On a folding drone arm, a 20 mm tube sits in a sleeve that must be squeezed tight on it.

What the part meets, measured inward from the sleeve's outer end:
- The sleeve is 23 mm outside, with a wall of about 1.5 mm. It is slit for 12 mm at both sides and below.
- A locating pin, 2.5 mm across, lies in the sleeve's top at 6 mm, just under the surface. It must not work out.
- A locking collar slides along the sleeve and must be stopped at 12 mm. Its end face has a 23.15 mm bore.
- In flight the tube is pushed up with 25 N, 170 mm beyond the sleeve's end.
- It is taken off for service with a hex key, from the side.
- 480 a year are needed.

A split ring with one pinch screw closes the slit sleeve evenly and comes off with one key. I mill it from 6061, since the lug makes the outline unround.

The ring is 12 mm long. It covers the slits and the locating pin, and its inner face stops the collar where it should. Its 27 mm outside gives a wall of about 2 mm and stands well proud of the collar's 23.15 mm bore. The bore is 23.05 mm, so it slides on before tightening.

Two tangents draw the ring down into a lug, which avoids a notch where the pull of the screw enters. The M2.5 screw crosses 14 mm below the axis. Its head sinks into a 5 mm seat, and a 10 mm screw finds 5.5 mm of thread beyond the 1 mm slit. The outer end has a 1.4 mm taper, and the bore's edges are broken by 0.3 mm.

The part in FreeCAD (millimetres):

```python
"""Clamp ring. Z runs outward along the arm from the ring's inner face, which lies 12 mm in from the sleeve's outer end; Y is up."""

import math
import FreeCAD as App
import Part
from FreeCAD import Vector

M25_CLEAR = 2.7
SLEEVE_D = 23
RING_D, RING_L, RING_SLIT, RING_EDGE, RING_TAPER = 27, 12, 1, 0.3, 1.4
RING_LUG_DROP, RING_LUG_W = 17, 10
RING_SCREW_DROP, RING_SEAT, RING_SEAT_D = 14, 4, 5
CLAMP_PLAY = 0.05


def ring_outline():
    """The ring, drawn down into its lug along two tangents."""
    toe = Vector(RING_LUG_W / 2, -RING_LUG_DROP, 0)
    angle = math.atan2(toe.y, toe.x) + math.acos(RING_D / 2 / toe.Length)
    touch = Vector(RING_D / 2 * math.cos(angle), RING_D / 2 * math.sin(angle), 0)
    toe_left = Vector(-toe.x, toe.y, 0)
    touch_left = Vector(-touch.x, touch.y, 0)
    edges = [
        Part.LineSegment(toe_left, toe).toShape(),
        Part.LineSegment(toe, touch).toShape(),
        Part.Arc(touch, Vector(0, RING_D / 2, 0), touch_left).toShape(),
        Part.LineSegment(touch_left, toe_left).toShape(),
    ]
    return Part.Face(Part.Wire(edges))


ring = ring_outline().extrude(Vector(0, 0, RING_L))
ring = ring.makeChamfer(RING_TAPER, [e for e in ring.Edges if e.CenterOfMass.z > RING_L - 0.001])
ring = ring.makeChamfer(RING_EDGE, [e for e in ring.Edges if e.CenterOfMass.z < 0.001])

# The bore's seam lies at the bottom, where the slit takes it away
bore_r = (SLEEVE_D + CLAMP_PLAY) / 2
bore = Part.makeCylinder(bore_r, RING_L)
bore.rotate(Vector(0, 0, 0), Vector(0, 0, 1), -90)
ring = ring.cut(bore)
ring = ring.makeChamfer(
    RING_EDGE,
    [e for e in ring.Edges if isinstance(e.Curve, Part.Circle) and abs(e.Curve.Radius - bore_r) < 0.001],
)
ring = ring.cut(Part.makeBox(RING_SLIT, RING_D, 2 * RING_D, Vector(-RING_SLIT / 2, -RING_D, -RING_D)))

seat = Vector(RING_SEAT, -RING_SCREW_DROP, RING_L / 2)
ring = ring.cut(Part.makeCylinder(RING_SEAT_D / 2, RING_D, seat, Vector(1, 0, 0)))
ring = ring.cut(Part.makeCylinder(M25_CLEAR / 2, RING_SEAT, seat, Vector(-1, 0, 0)))
ring = ring.cut(Part.makeCylinder(2.5 / 2, RING_D, seat, Vector(-1, 0, 0)))

result = ring.removeSplitter()
Part.show(result)
```
